Cover for a pool robot's sealed motor box; 3 m of water, 35 °C, chlorinated. 5,000 a year.

Datum: middle of the drive shafts' line; x across, y up, z outward along the pump shaft, mm. The box's face is at z 60. Half its mouth runs (104, −23), (104, 46), (42, 90), with corners rounded to 3, 12 and 20. A 3 mm cord lies in the box's own groove. Screws come through its flange at (±34, −32), (±108, −30), (±112.6, 43), (±78, 75.5), (±28, 99).

Inside, a 3 mm plate carries the pump motor (13 W of heat): screws at (±70, 2), (±42, 38), (±32, 72). Four motor screw heads, 8 × 3.1, stand up from it on a 38 circle about (0, 54), at 45° to x and y. There the motor's pilot, 13.9 across, reaches from z 57 to 63, and the 8 mm shaft leaves, through two 8 × 16 × 7 seals. A board hangs at z 52.6 from (±91, −15), (±91, 18), (±30, 18); the last pair's posts pass through 7.5 mm holes in the plate, centred at (±30, 17.5).

Outside: pump duct at z 88 on (±45, 80), (0, 2); M12 socket (72, 50), M8 (−72, 50), M10 sensor (−85, 34).

Three metres of water press on about 208 cm² of mouth with 0.03 MPa, or some 620 N. That load pushes the cover onto its cord, so the screws needn't resist it. The plate is 4 mm thick, with two ribs across it, and is moulded in polypropylene with 30 % glass.

Leaks decide the rest. Every screw driven into the cover inside the cord's line ends in a blind boss: the pump plate's and the board's from the dry side, the duct's from the wet side. The motor's screw heads sink into blind pockets 3.5 mm deep, so the aluminium plate lies flat against the cover and passes its heat to the water. Only the shaft, two sockets and the sensor go through.

The seals share one straight 16 mm bore with a lead-in and a shoulder, in a tower 22 mm across. A 3 mm spigot centres the cover in the box's mouth.

The part in CadQuery (millimetres):

```python
"""Box cover."""

import math
import cadquery as cq

DRAFT, PIN_DRAFT = 1, 0.55  # degrees, on walls along the mould's pull and on the screw holes' core pins; the spigot leans more, the seals' bore and the hole behind it not at all
SKIN = 2.5  # height of the pads on the cover's outside, over the motor's screw heads
PILOT = 3.1
POST = 8
HEAD_ROOM = 8.8
PUMP_Y = 54
BOX_MOUTH = [(104, -23, 3), (104, 46, 12), (42, 90, 20)]
BOX_TOP = 60
FLANGE_WIDTH = 13.5
LID_PLATE = 4
BOX_SCREWS = [(34, -32), (108, -30), (112.6, 43), (78, 75.5), (28, 99)]
SEAL = (8, 16, 7)
SEAL_SEAT = 6.4
SEAL_TOWER = 21.2
SHEET = 3  # the motors hang on aluminium that is screwed on from the dry side, so no screw pierces the box
PUMP_FACE, PUMP_PLATE_SCREWS = BOX_TOP - SHEET, [(70, 2), (42, 38), (32, 72)]
PUMP_PCD = 38
DUCT_Z = 88
DUCT_SCREWS = [(45, 80), (-45, 80), (0, 2)]
INLETS, GAUGE_AT = {"supply": (72, 50), "sonar": (-72, 50)}, (-85, 34)  # sealed sockets and the depth sensor, in the cover
BOARD_Z = 51
LAMINATE = 1.6
BOARD_SCREWS = [(91, -15), (91, 18), (30, 18)]
M4 = (4, 10, 8, 3.1)
SPIGOT = (13.9, 6)
THREADS = {"supply": 12, "sonar": 8}
GAUGE_THREAD = (10, 12)


def lean(height, draft=DRAFT):
    return abs(height) * math.tan(math.radians(draft))


def polar(radius, angle, centre=(0, 0)):
    return centre[0] + radius * math.cos(math.radians(angle)), centre[1] + radius * math.sin(math.radians(angle))


def pairs(spots):
    """Each spot and its twin on the other side."""
    return [(side * x, y) for x, y in spots for side in (1, -1)]


def turned(profile, spots):
    """A profile (radius, height), revolved, at each of the spots."""
    part = cq.Workplane("XZ").polyline(profile).close().revolve(360, (0, 0, 0), (0, 1, 0)).val()
    return cq.Workplane("XY").pushPoints(spots).eachpoint(lambda loc: part.moved(loc))


def peg(d, z0, z1, spots, draft=DRAFT):
    """Round bosses or core pins: d across at z0, narrowing toward z1."""
    return turned([(0, z0), (d / 2, z0), (d / 2 - lean(z1 - z0, draft), z1), (0, z1)], spots)


def post(spots, face, root, d=POST):
    """Screw bosses whose ends lie at face."""
    return peg(d, face, root, spots, -DRAFT)


def pilot(spots, face, floor, d=PILOT):
    """The cored holes for thread-forming screws, with their lead-in."""
    way, r = math.copysign(1, floor - face), d / 2 + 0.05
    return turned([(0, face), (r + 0.5, face), (r, face + way * 0.5), (r - lean(floor - face, PIN_DRAFT), floor), (0, floor)], spots)


def gasket_path(out):
    """The box's mouth with its corners rounded, moved outward."""
    half = [(x, y, 0) for x, y, _ in BOX_MOUTH]
    mouth = cq.Wire.makePolygon(half + [(-x, y, 0) for x, y, _ in reversed(BOX_MOUTH)], close=True)
    for _, y, r in BOX_MOUTH:
        mouth = mouth.fillet2D(r, [v for v in mouth.Vertices() if abs(v.Y - y) < 1e-6])
    return cq.Workplane(obj=mouth).toPending().offset2D(out)


def seal_bore(face, at):
    """A straight bore for two seals, with lead-in and shoulder; behind that, the hole that centres the motor's pilot."""
    r, neck, shoulder, mouth = SEAL[1] / 2, SPIGOT[0] / 2 + 0.04, face + SEAL_SEAT, face + SEAL_TOWER
    return turned([(0, face), (neck, face), (neck, shoulder), (r, shoulder), (r, mouth - 0.8), (r + 0.4, mouth), (0, mouth)], [at])


def make_box_cover():
    top, tower = BOX_TOP + LID_PLATE, PUMP_FACE + SEAL_TOWER
    pump_screws = [polar(PUMP_PCD / 2, 45 + 90 * k, (0, PUMP_Y)) for k in range(4)]

    plate = gasket_path(FLANGE_WIDTH).extrude(LID_PLATE, taper=DRAFT).translate((0, 0, BOX_TOP))
    spigot = (
        gasket_path(-0.3 - lean(3, 4)).extrude(3, taper=-4).translate((0, 0, BOX_TOP - 3))
        .cut(gasket_path(-2.6 + lean(5, 2)).extrude(5, taper=2).translate((0, 0, BOX_TOP - 4)))
    )
    ribs = (
        cq.Workplane("XY", origin=(0, 0, top - 1))
        .pushPoints([(0, -14), (0, 18)])
        .rect(200, 2.2)
        .extrude(7, taper=DRAFT)
    )

    cover = (
        plate.union(spigot)
        .union(post(pairs(BOX_SCREWS), top + 7, top - 1))
        .union(post(DUCT_SCREWS, DUCT_Z, top - 1))
        .union(post(pairs(BOARD_SCREWS), BOARD_Z + LAMINATE, BOX_TOP + 1, 6))
        .union(post([(0, PUMP_Y)], tower, top - 1, SEAL[1] + 6))
        .union(post(pairs(PUMP_PLATE_SCREWS), top + 10, top - 1))
        .union(post(pump_screws, top + SKIN, top - 1, 14))
        .union(ribs)
        .cut(pilot(pairs(BOX_SCREWS), BOX_TOP, top + 8))
        .cut(pilot(DUCT_SCREWS, DUCT_Z, top))
        .cut(pilot(pairs(BOARD_SCREWS), BOARD_Z + LAMINATE, top - 1.7, 2.3))
        .cut(seal_bore(PUMP_FACE, (0, PUMP_Y)))
        .cut(pilot(pairs(PUMP_PLATE_SCREWS), BOX_TOP, top + 7.2))
        .cut(peg(HEAD_ROOM, BOX_TOP, BOX_TOP + M4[3] + 0.4, pump_screws))  # blind pockets for the heads
    )
    for at, d in [*((at, THREADS[name]) for name, at in INLETS.items()), (GAUGE_AT, GAUGE_THREAD[0])]:
        cover = cover.cut(peg(d + 0.3, BOX_TOP, top, [at]))
    return cover


result = make_box_cover()
```
